- Needed: 100,000 a year, to close a servo's case from below, hold its circuit board up and grip the lead.
- Datum: middle of the cover's underside, z up, mm.
- Case above: seam z 5, outline 39.6×19.0, inside 37.8×17.2, with Ø4.1 screw columns at (±17.7, ±7.4).
- Screws 2×30, heads Ø3.4×1.1. Heads stay above z 0; tips reach at least z 31.3.
- Board: underside z 3.15, solder points down to z 1.95. It must be pressed up against ledges at x −0.9 and 13.8, which run outward from y ±5.9. The board's edge is at y ±7.5 and ±6.7 there.
- Lead sleeve at the +x end, centred on z 4: soft, 5.4×2.8, with 6.8×4.2 collars at x 18.55 and 19.83. Pull 20 N.
- Damp air, −10 to 50 °C.

A shallow tray in glass-filled nylon, injection moulded, does all three jobs without another piece. Its floor is 1.1 mm thick, which leaves 0.85 mm under the longest solder points.

The corners are cut back 1.7 mm for the screw heads. The heads end 0.6 mm above the underside, and the tips reach z 31.7.

Four pips press the board up, each directly under a ledge so the board isn't bent. They taper from 0.8 to 0.3 mm and stand 0.2 mm too high, so the tips crush. That takes up the tolerance: 0.08 mm for a thin board and 0.07 mm for the two mouldings, which leaves 0.05 mm to press with. Were they only 0.04 mm too high, an 0.8 mm board that is 0.08 mm thin would lie loose, 0.04 mm clear of the pips. At the other limit the tips crush by 0.35 mm of their 0.55 mm height.

The lead's notch belongs to an opening 2.5 mm high, so closing the case squeezes the 2.8 mm sleeve by 0.3 mm. The end wall fits between the collars and takes the pull.

Two lips, 1 mm high, locate the cover inside the case's side walls with 0.1 mm of play. They are 31.1 mm long, which leaves 0.12 mm to the screw columns at each end; at 31.4 mm their inner corners would run 0.03 mm into them.

CAD program (build123d, mm):

```python
"""Bottom cover."""

from math import radians, tan
from build123d import *

CASE_L, CASE_W, CORNER_R = 40, 19.4, 0.8  # at the upper seam
LOW_SEAM, HIGH_SEAM, SEAM_BREAK = 5, 26.3, 0.1
DRAFT, WALL, INSIDE_R = 0.5, 1.1, 0.4
SCREW_X, SCREW_Y, COLUMN_R = 17.7, 7.4, 2.2
SCREW_HOLE = 2.2
HEAD_D = 3.4
LIP_H = 1
FLANGE_DRAFT = 3
BEVEL_Z, BEVEL_ANGLE, BASE_BLEND = 2.8, 20, 0.3
RELIEF_X, RELIEF_Y, RELIEF_H = 15.4, 5.2, 1.7
COVER_ROOM_L, COVER_ROOM_W, COVER_LIP_L, COVER_PLAY = 37.2, 15.4, 31.1, 0.1
BOARD_T = 0.8
BOARD_Z = 3.15
LEDGES_X = (-0.9, 13.8)
PIPS_Y, PIP_D, PIP_TIP_D, PIP_CRUSH, PIP_RIB_T = (7, 6.15), 0.8, 0.3, 0.2, 0.9  # four pips press the board against the ledges; their crush takes up the tolerance
MOTOR_L = 18
MOTOR_GAP = 0.15
BOARD_TOP = BOARD_Z + BOARD_T
MOTOR_Z = BOARD_TOP + MOTOR_GAP + MOTOR_L
DECK_WALL = 1.25
LEAD_Z = 4
BOOT_W = 5.4
BOOT_H = 2.8
BOOT_SQUEEZE = 0.3  # the case squeezes the strain relief
SLOPE = tan(radians(DRAFT))
BASE_L, BASE_W = (size - 2 * SLOPE * (HIGH_SEAM - LOW_SEAM) for size in (CASE_L, CASE_W))
CORNERS = [(sx * SCREW_X, sy * SCREW_Y) for sx in (-1, 1) for sy in (-1, 1)]
UP = (Align.CENTER, Align.CENTER, Align.MIN)


def level(z):
    return Plane.XY.offset(z)


def drafted(plan, height, angle=DRAFT):
    """A level sketch extruded up (down, if height is negative), its sides leaning in by angle as they go."""
    way, prisms = (0, 0, 1 if height > 0 else -1), []
    for outline in plan.sketch.faces():
        with BuildPart() as prism:
            extrude(outline, amount=abs(height), dir=way)
            draft([face for face in prism.faces() if abs(face.normal_at().Z) < 0.5], Plane(outline.center(), z_dir=way), angle)
        prisms.append(prism.part)
    return prisms


def across_lead(x, width, height, radius=0.6):
    """A rounded section of the strain relief, square to the lead."""
    with BuildSketch(Plane.YZ.offset(x)) as outline:
        with Locations((0, LEAD_Z)):
            RectangleRounded(width, height, radius)
    return outline.sketch


def lead_notch():
    """Shared between middle case and bottom cover."""
    with BuildPart() as notch:
        extrude(across_lead(BASE_L / 2, BOOT_W, BOOT_H - BOOT_SQUEEZE, 0.2), amount=2, both=True)
    return notch.part


def cover_skin():
    """The bottom cover before it is hollowed."""
    run = BEVEL_Z * tan(radians(BEVEL_ANGLE))
    with BuildPart() as skin:
        with BuildSketch(level(LOW_SEAM), mode=Mode.PRIVATE) as plan:
            RectangleRounded(BASE_L, BASE_W, CORNER_R)
        add(drafted(plan, -LOW_SEAM, 1))
        for plane, size in ((Plane.XZ, BASE_L), (Plane.YZ, BASE_W)):
            with BuildSketch(plane):
                Polygon((size / 2 - run, 0), (size / 2 + run, 0), (size / 2 + run, 2 * BEVEL_Z), align=None)
                mirror(about=Plane.YZ)
            extrude(amount=CASE_L, both=True, mode=Mode.SUBTRACT)
        chamfer(skin.edges().group_by(Axis.Z)[-1], SEAM_BREAK)
        with BuildSketch(mode=Mode.PRIVATE) as reliefs:  # the corners are cut back for the screw heads
            with GridLocations(2 * RELIEF_X + 10, 2 * RELIEF_Y + 10, 2, 2):
                RectangleRounded(10, 10, HEAD_D / 2 + 0.5)
        add(drafted(reliefs, RELIEF_H, FLANGE_DRAFT), mode=Mode.SUBTRACT)
        fillet(skin.edges().group_by(Axis.Z)[0], BASE_BLEND)
    return skin.part


def cover_room():
    """The hollow of the bottom cover, with the four pips left standing that press the board on its ledges"""
    with BuildPart() as room:
        with BuildSketch(level(LOW_SEAM), mode=Mode.PRIVATE) as plan:
            Rectangle(COVER_ROOM_L, COVER_ROOM_W)
        add(drafted(plan, WALL - LOW_SEAM, 1))
        fillet(room.edges().group_by(Axis.Z)[0], INSIDE_R)
        with BuildSketch(level(WALL), mode=Mode.PRIVATE) as pads:
            with GridLocations(2 * (RELIEF_X - WALL) + 10, 2 * (RELIEF_Y - WALL) + 10, 2, 2):
                RectangleRounded(10, 10, 3)
        add(drafted(pads, RELIEF_H, 1), mode=Mode.SUBTRACT)
        with BuildSketch(level(WALL), mode=Mode.PRIVATE) as ribs:  # one pair stands on the side walls, the other on the corner pads
            with Locations((LEDGES_X[0], PIPS_Y[0] - PIP_RIB_T / 2)):
                Rectangle(PIP_RIB_T, 2 * WALL, align=(Align.CENTER, Align.MIN))
            with Locations((LEDGES_X[1] - PIP_RIB_T / 2, PIPS_Y[1])):
                Rectangle(2 * WALL, PIP_RIB_T, align=(Align.MIN, Align.CENTER))
            mirror(about=Plane.XZ)
        add(drafted(ribs, RELIEF_H, 1), mode=Mode.SUBTRACT)
        with Locations(*[(x, side * y, WALL + RELIEF_H) for x, y in zip(LEDGES_X, PIPS_Y) for side in (-1, 1)]):
            Cone(PIP_D / 2, PIP_TIP_D / 2, BOARD_Z + PIP_CRUSH - WALL - RELIEF_H, align=UP, mode=Mode.SUBTRACT)
        with Locations(*[(x, y, RELIEF_H) for x, y in CORNERS]):
            Cone(COLUMN_R - 0.1, COLUMN_R - 0.2, LOW_SEAM - RELIEF_H, align=UP, mode=Mode.SUBTRACT)
            Cone(SCREW_HOLE / 2, SCREW_HOLE / 2 + 0.05, LOW_SEAM - RELIEF_H, align=UP)
    return room.part


lip_y = CASE_W / 2 - DECK_WALL + SLOPE * (MOTOR_Z - LOW_SEAM) - COVER_PLAY
with BuildPart() as cover:
    add(cover_skin())
    add(cover_room(), mode=Mode.SUBTRACT)
    with BuildSketch(level(LOW_SEAM), mode=Mode.PRIVATE) as lips:  # between the columns of the middle case
        with GridLocations(1, lip_y + COVER_ROOM_W / 2, 1, 2):
            Rectangle(COVER_LIP_L, lip_y - COVER_ROOM_W / 2)
    add(drafted(lips, LIP_H, 2))
    add(lead_notch(), mode=Mode.SUBTRACT)

result = cover.part
```
